A slotted guard keeps hands off a diesel engine's hot exhaust side. Two of these parts hold it out from the engine block. Datum: the block's vertical face, and the height of the crankshaft's axis.

- Block: M8 threads on one vertical line, at heights of 405 and 437 mm.
- Guard: its back is 365 mm from the face, and it spans heights of 380 to 800 mm. It has 7 mm holes at 440 and 740 mm on the same vertical line and is screwed on from outside.
- Pipes to clear, as distance from the face, height and diameter: coolant 33, 484, 50; exhaust manifold, at 520 °C, 80, 549, 80; intake air 215, 678, 127.
- Load: half of a 5.5 kg guard, and 200 N from someone who leans on it.
- Engine vibration and radiant heat.
- 800 a year.

The pipes leave only one way out from the block: underneath. The bracket is therefore an L, with an arm 62 mm high between heights of 390 and 452 mm, 7 mm below the coolant pipe, and an upright 55 mm wide behind the guard. The upright stays 31 mm clear of the intake pipe.

I cut it from 6 mm S235 and fold a 46 mm flange at each end, one for the block and one for the guard. The thickness gives the two M6 threads a full diameter of length, so the guard needs no loose nuts near hot metal.

With 227 N at 365 mm the arm takes 83 N m, or 22 N/mm². The block flange is the weak place. Its two bolts pull about 2.1 kN together, 23 mm from the web, which gives some 130 N/mm² at the bend, against a yield of 235. A 30 mm radius in the L's corner spares it a notch. Heat-resistant paint covers all but the threads.

CAD program (build123d, mm):

```python
"""Heat guard bracket. Its origin is level with the crankshaft's axis and in line with it; the block's face is at y = -135, and the guard lies toward -y."""

from itertools import pairwise
from math import radians, sin, tan
from build123d import *

X, Y, Z = Vector(1, 0, 0), Vector(0, 1, 0), Vector(0, 0, 1)
NEAR, FAR = SIDES = (-1, 1)
BLOCK_H = 152
BEARER_H = 51
SOLE_T = 6
TANK_Z = BLOCK_H + BEARER_H + SOLE_T
TANK_H = 800
RAIL_T = 5
PAD_T = 26
PAD_SEAT_T = 20
PAD_H = PAD_SEAT_T + PAD_T
SKID_Z = TANK_Z + TANK_H + RAIL_T + PAD_H
SKID_H = 216
SILL = SKID_Z + SKID_H
SET_X, AXIS_H = 1600, 340
AXIS_Z = SILL + AXIS_H
UPPER_HALF = 135
HEAT_GUARD_Y = -500
HEAT_GUARD_ZS = (380, 800)
HEAT_BRACKET_XS = (300, 1215)
HEAT_BRACKET_T = 6
HEAT_FLANGE = 46
HEAT_SCREW_X = -29
HEAT_SCREW_IN = 60
HEAT_BOLT_ZS = (405, 437)
SCREEN_T = 1.5
CLEAR = 9


def facing(point, way):
    """A place whose z axis points along way."""
    return Plane(origin=point, z_dir=way).location


def within(seats, places):
    """Each place, in each of the seats."""
    return [seat * place for seat in seats for place in places]


def outline(*corners):
    """A closed sketch through (u, v) or (u, v, corner radius)."""
    points, runs = [Vector(*c[:2]) for c in corners], []
    for n, (corner, point) in enumerate(zip(corners, points)):
        back, on = (points[n - 1] - point).normalized(), (points[(n + 1) % len(points)] - point).normalized()
        if len(corner) == 2:
            runs.append([point])
            continue
        half, r = radians(back.get_angle(on)) / 2, corner[2]
        runs.append([point + back * (r / tan(half)), point + (back + on).normalized() * (r / sin(half) - r), point + on * (r / tan(half))])
    edges = []
    for run, following in zip(runs, runs[1:] + runs[:1]):
        edges += [Edge.make_three_point_arc(*run)] if len(run) == 3 else []
        edges.append(Edge.make_line(run[-1], following[0]))
    return Face(Wire(edges))


def folded(points, t, radii=None):
    """The section of a folded sheet. The points run along one face, with the metal on their left; radii are inside."""
    points = [Vector(*p) for p in points]
    radii = radii if isinstance(radii, list) else [radii or t] * (len(points) - 2)
    lefts = [Z.cross((b - a).normalized()) for a, b in pairwise(points)]
    face, back = [(points[0],)], [(points[0] + lefts[0] * t,)]
    for point, (a, b), r in zip(points[1:], pairwise(lefts), radii):
        outside = a.cross(b).Z > 0
        face.append((point, r + t if outside else r))
        back.append((point + (a + b) * (t / (1 + a.dot(b))), r if outside else r + t))
    ends = [(points[-1],), (points[-1] + lefts[-1] * t,)]
    return outline(*[(p.X, p.Y, *r) for p, *r in face + ends + back[::-1]])


def along(axis, sketch, start, end, mode=Mode.ADD):
    """Extrudes sketches from start to end. Their u, v are y, z along X; x, z along Y; x, y along Z."""
    plane = Plane.YZ if axis is X else Plane.XZ if axis is Y else Plane.XY
    faces = [Pos(axis * min(start, end)) * (plane * face) for face in (sketch if isinstance(sketch, list) else [sketch])]
    extrude(faces, amount=abs(end - start), dir=axis, mode=mode)


def drill(screws, d, depth, seat=Location()):
    """Holes under the heads of screws, for a piece that stands at seat."""
    with Locations([seat.inverse() * screw for screw in screws]):
        Cylinder(d / 2, depth, align=(Align.CENTER, Align.CENTER, Align.MAX), mode=Mode.SUBTRACT)


SET = Pos(SET_X, 0, AXIS_Z)
HEAT_BRACKETS = [SET * Pos(x, 0, 0) for x in HEAT_BRACKET_XS]
HEAT_BRACKET_BOLTS = within(HEAT_BRACKETS, [facing((HEAT_SCREW_X, -UPPER_HALF - HEAT_BRACKET_T, z), -Y) for z in HEAT_BOLT_ZS])
HEAT_GUARD_SCREWS = within(HEAT_BRACKETS, [facing((HEAT_SCREW_X, HEAT_GUARD_Y - SCREEN_T, z - s * HEAT_SCREW_IN), -Y) for z, s in zip(HEAT_GUARD_ZS, SIDES)])

bottom, top, inner = HEAT_GUARD_ZS[0] + 10, HEAT_GUARD_ZS[1] - 10, HEAT_GUARD_Y + 55
with BuildPart() as bracket:
    along(Z, folded([(-HEAT_FLANGE, HEAT_GUARD_Y), (0, HEAT_GUARD_Y), (0, -UPPER_HALF), (-HEAT_FLANGE, -UPPER_HALF)], HEAT_BRACKET_T), bottom, top)
    along(X, outline((0, bottom + 62), (inner, bottom + 62, 30), (inner, top), (0, top)), -HEAT_FLANGE, 0, Mode.SUBTRACT)
    drill(HEAT_BRACKET_BOLTS[:2], CLEAR, HEAT_BRACKET_T, HEAT_BRACKETS[0])
    drill(HEAT_GUARD_SCREWS[:2], 6, SCREEN_T + HEAT_BRACKET_T, HEAT_BRACKETS[0])

result = bracket.part
```
